One of the drive pulley's two bearings needs a holder that also lines up the gearbox. All distances are along the pulley's axis, from the belt's middle outward.

The bearing is a 6207, 35 × 72 × 17 mm, lying from 32 to 49 mm. This side fixes its outer face; the opposite side takes up the play. The housing has an 88 mm bore, then a 104.4 mm recess from 53 to 59 mm with four M3 threads on a 95 mm circle. The gearbox's flat flange lies on the 59 mm face. Its centring spigot is 59.96 mm across and 6 mm long, and its 22 mm shaft passes through to the pulley.

Belt pull puts about 1.25 kN on the bearing. The inner ring is already pressed on its shaft, so no force may go through the balls during fitting. 300 a year.

Bearing and gearbox must share one axis, or the gearbox's shaft is bent at every turn. So one turned piece carries both seats: 72.02 mm for the bearing and 60 mm for the spigot.

The bearing seat is 0.02 mm over size. The cover slides over the outer ring by hand, and retaining compound then stops the ring from creeping. The step from 72 to 60 mm stands exactly at 49 mm and fixes the bearing's outer face.

The body is 87.96 mm across in the 88 mm bore, which leaves 8 mm of wall round the bearing. A 104 × 6 mm rim fills the recess. Its four M3 screws are countersunk 0.3 mm below the face, since the gearbox flange lies flat over them.

I turn it from thick-walled 6061 tube, which saves boring out the middle, drill it in a jig and anodise it.

The part in build123d (millimetres):

```python
"""Open cover."""

import math
from collections import namedtuple
from functools import cache
from build123d import *

HEAD_WIDTH = 118
HEAD_BORE = 88
COVER_D, COVER_FLANGE, COVER_CIRCLE, COVER_INSIDE = 104, 6, 95, 32
PULLEY_BEARING = (35, 72, 17)  # 6207
GEARBOX_PILOT = 60
SEAT_SLIDE = 0.021  # a pulley or rotor bearing's seat is this much over size (H7), so that no press force goes through its balls
PIN_SLOT_PLAY, PIN_SLOT_RUN = 0.04, 1.5  # a dowel's slot is this much wider and longer than the dowel
END_FLOAT = 0.2  # of a pair of ball bearings
Z = Vector(0, 0, 1)
CUT = Mode.SUBTRACT
PITCH = {2.5: 0.45, 3: 0.5, 4: 0.7, 5: 0.8, 6: 1, 8: 1.25, 10: 1.5, 12: 1.75}
CLEAR = {2.5: 2.9, 3: 3.4, 4: 4.5, 5: 5.5, 6: 6.6, 8: 9, 10: 11, 12: 13.5}
COUNTERBORE = {3: 6.5, 4: 8, 5: 9.5, 6: 11, 8: 14.5}
SINK = 0.3  # countersunk heads lie this far under the face
Holes = namedtuple("Holes", "kind size depth places head fine", defaults=(0, None))


def polar(r, angle, z=0):
    return Vector(r * math.cos(math.radians(angle)), r * math.sin(math.radians(angle)), z)


def facing(point, way=Z):
    return Location(Plane(Vector(point), z_dir=way))


def circle_of(count, diameter, z, way=Z, start=0):
    return [facing(polar(diameter / 2, start + k * 360 / count, z), way) for k in range(count)]


def chamfered(u, v, size=0.5):
    return (u, v, size, False)


def rounded(u, v, radius):
    return (u, v, radius, True)


def outline(points):
    """A face in XY through corner points, some of them chamfered() or rounded()."""
    marks = []
    for before, corner, after in zip(points[-1:] + points[:-1], points, points[1:] + points[:1]):
        here = Vector(*corner[:2])
        if len(corner) == 2:
            marks.append([here])
            continue
        back, on = (Vector(*before[:2]) - here).normalized(), (Vector(*after[:2]) - here).normalized()
        half = math.radians(back.get_angle(on)) / 2
        size, is_round = corner[2:]
        leg = size / math.tan(half) if is_round else size
        crown = [here + (back + on).normalized() * (size / math.sin(half) - size)] if is_round else []
        marks.append([here + back * leg, *crown, here + on * leg])
    edges = []
    for mark, following in zip(marks, marks[1:] + marks[:1]):
        if len(mark) > 1:
            edges.append(Edge.make_line(*mark) if len(mark) == 2 else Edge.make_three_point_arc(*mark))
        if (mark[-1] - following[0]).length > 1e-6:
            edges.append(Edge.make_line(mark[-1], following[0]))
    return Face(Wire(edges))


def turn(profile, mode=Mode.ADD):
    """Revolves a profile of (radius, z) about Z."""
    revolve(Plane.XZ * outline(profile), Axis.Z, mode=mode)


def hole_profile(holes):
    kind, d, depth = holes[:3]
    point = lambda dia, at: [(dia / 2, -at), (0, -at - 0.3 * dia)]
    if kind == "tapped":
        wall = [(d / 2, 0), (d / 2, -depth), ((d - PITCH[d]) / 2, -depth), *point(d - PITCH[d], depth + 2 * PITCH[d])]
    elif kind in ("reamed", "blind"):
        wall = [(d / 2, 0), *point(d, depth + (kind == "reamed"))]
    elif kind == "counterbored":
        wall = [(COUNTERBORE[d] / 2, 0), (COUNTERBORE[d] / 2, -holes.head), (CLEAR[d] / 2, -holes.head), (CLEAR[d] / 2, -depth), (0, -depth)]
    elif kind == "countersunk":
        mouth = 1.12 * d + SINK
        wall = [(mouth + 1, 1), (CLEAR[d] / 2, CLEAR[d] / 2 - mouth), (CLEAR[d] / 2, -depth), (0, -depth)]
    else:
        r = CLEAR[d] / 2 if kind == "clear" else d / 2
        wall = [(r, 0), (r, -depth), (0, -depth)]
    return [(0, wall[0][1]), *wall]


def slot_corners(pin):
    x, y = (pin + PIN_SLOT_RUN) / 2, (pin + PIN_SLOT_PLAY) / 2
    return [rounded(u, v, y) for u, v in ((-x, -y), (x, -y), (x, y), (-x, y))]


def drill(*patterns):
    for holes in patterns:
        with Locations(*holes.places):
            if holes.kind == "slot":
                add(Solid.extrude(outline(slot_corners(holes.size)), -Z * holes.depth), mode=CUT)
            else:
                add(Solid.revolve(Plane.XZ * outline(hole_profile(holes)), 360, Axis.Z), mode=CUT)


COVER_HOLES = Holes("countersunk", 3, COVER_FLANGE, circle_of(4, COVER_CIRCLE, HEAD_WIDTH / 2))


def cover_profile(is_open):
    """z runs outward from the belt's middle. The open one centres the gearbox."""
    seat, width = PULLEY_BEARING[1] + SEAT_SLIDE, PULLEY_BEARING[2]
    face, floor = HEAD_WIDTH / 2, COVER_INSIDE + width + END_FLOAT * (not is_open)
    middle = [chamfered(GEARBOX_PILOT / 2, face), (GEARBOX_PILOT / 2, floor)] if is_open else [(0, face), (0, floor + 3), (seat / 2 - 5, floor + 3), (seat / 2 - 5, floor)]
    return [chamfered(seat / 2, COVER_INSIDE, 0.8), chamfered(HEAD_BORE / 2 - 0.02, COVER_INSIDE, 0.8), (HEAD_BORE / 2 - 0.02, face - COVER_FLANGE),
            (COVER_D / 2, face - COVER_FLANGE), chamfered(COVER_D / 2, face), *middle, (seat / 2, floor)]


@cache
def make_bearing_cover(is_open):
    with BuildPart() as cover:
        turn(cover_profile(is_open))
        drill(COVER_HOLES)
    return cover.part


result = make_bearing_cover(True)
```
